Design the piece that holds a gear motor to the rear of an actuator's housing and lets a fitter take the motor off with spanners.

Zero is the motor's front face. The motor is 38 mm across, with a centring boss 15.96 mm in diameter and 2.5 high, and three M3 holes 7 mm deep, equally spaced on a 28 mm circle; M3 x 8 cap screws are stocked. The housing's end face is at 6 mm. Its bore is 21 mm for the first 4.5 mm, then M20 x 1. Outside, it carries an M30 x 1.5 thread right to its end.

A coupling 14 mm in diameter turns on the axis from 3 mm forward. Another part fills the threaded bore from 26 mm on.

Some users clamp a plate with a 30 mm hole on the M30 thread, against your piece, with up to 400 N. The motor's torque reaches 0.3 N m, both ways. Dry hall; 2,000 a year.

The motor's torque reverses, so the thread must be tightened far beyond 0.3 N m, and its spigot is thin. That decides for steel: free-cutting, turned and nickel plated.

A 16 mm bore runs right through. It centres on the motor's boss and leaves the coupling 1 mm all round. Spigot pilot and bore are cut in one chucking, so motor and housing line up. The spigot has a 2.5 mm pilot, a 2 mm relief and 5.5 mm of M20 x 1, and ends at 16. Its thinnest wall, at the relief, is 1.2 mm.

The disc is 38 across and 6 thick. It seats on the housing and is also the shoulder for the clamped plate. Two flats 32 across take a spanner.

Counterbores 3.3 mm deep keep the screw heads below the seat and leave 5.3 mm of screw in the motor. The housing half covers the heads, so the flange comes off with its motor.

The model, in build123d:

```python
"""Motor flange."""

from build123d import *

EDGE = 0.3  # broken edge
LEAD_IN = 0.5  # chamfer where one piece enters another
SLIP = 0.04  # comes off a pilot's diameter
FINE = 1  # pitch of the threads that join the pieces; five turns or more engage, and shear at under 20 MPa when tight
RELIEF_W, RELIEF_DROP = 2, 1.6  # relief behind a fine thread, and how far under its diameter
MOTOR_BOSS_D = 16
MOTOR_PCD, MOTOR_SCREWS, MOTOR_SCREW_TURN = 28, 3, -30
FLANGE_D, FLANGE_T, FLANGE_AF, FLANGE_RIM = 38, 6, 32, 1.5
FLANGE_PILOT_D, FLANGE_PILOT_L, FLANGE_THREAD, FLANGE_THREAD_L = 21, 2.5, 20, 5.5
MOTOR_HOLE_D, MOTOR_CBORE_D, MOTOR_CBORE_DEPTH = 3.6, 6, 3.3  # ISO 273 coarse
HOUSING_MOUTH_L = FLANGE_PILOT_L + RELIEF_W
FLANGE_L = FLANGE_T + HOUSING_MOUTH_L + FLANGE_THREAD_L
UPRIGHT = (Align.CENTER, Align.CENTER, Align.MIN)


def boss(d, z0, z1, mode=Mode.ADD):
    """A round on the axis, from z0 to z1."""
    with Locations((0, 0, min(z0, z1))):
        Cylinder(d / 2, abs(z1 - z0), align=UPRIGHT, mode=mode)


def bore(d, z0, z1):
    """A hole on the axis, from z0 to z1."""
    boss(d, z0, z1, Mode.SUBTRACT)


def rims(builder, *places):
    """The circular edges at each (diameter, z)."""
    circles = builder.edges().filter_by(GeomType.CIRCLE)
    return [e for e in circles for d, z in places if abs(2 * e.radius - d) < 1e-3 and abs(e.arc_center.Z - z) < 1e-3]


def flats(count, across, z0, z1, width=FLANGE_D, turn=0):
    """Spanner flats from z0 to z1; the first faces +x."""
    with Locations((0, 0, z0)), PolarLocations(across / 2, count, turn):
        Box(width, width, z1 - z0, align=(Align.MIN, Align.CENTER, Align.MIN), mode=Mode.SUBTRACT)


def thread_chamfer(pitch):
    """A male thread starts under its root."""
    return 0.7 * pitch


pilot_end, thread_z = FLANGE_T + FLANGE_PILOT_L, FLANGE_L - FLANGE_THREAD_L
with BuildPart() as flange:
    boss(FLANGE_D, 0, FLANGE_T)  # seats on the housing's end, and is the shoulder of the rear mount
    boss(FLANGE_PILOT_D - SLIP, FLANGE_T, pilot_end)
    boss(FLANGE_THREAD - RELIEF_DROP, pilot_end, thread_z)
    boss(FLANGE_THREAD, thread_z, FLANGE_L)
    bore(MOTOR_BOSS_D, 0, FLANGE_L)  # centres the motor, and houses the coupling
    chamfer(rims(flange, (FLANGE_D, 0), (FLANGE_D, FLANGE_T), (FLANGE_PILOT_D - SLIP, pilot_end), (MOTOR_BOSS_D, FLANGE_L)), EDGE)
    chamfer(rims(flange, (MOTOR_BOSS_D, 0)), LEAD_IN)
    chamfer(rims(flange, (FLANGE_THREAD, FLANGE_L)), thread_chamfer(FINE))
    flats(2, FLANGE_AF, FLANGE_RIM, FLANGE_T)
    with Locations((0, 0, FLANGE_T)), PolarLocations(MOTOR_PCD / 2, MOTOR_SCREWS, MOTOR_SCREW_TURN):
        CounterBoreHole(MOTOR_HOLE_D / 2, MOTOR_CBORE_D / 2, MOTOR_CBORE_DEPTH)

result = flange.part
```
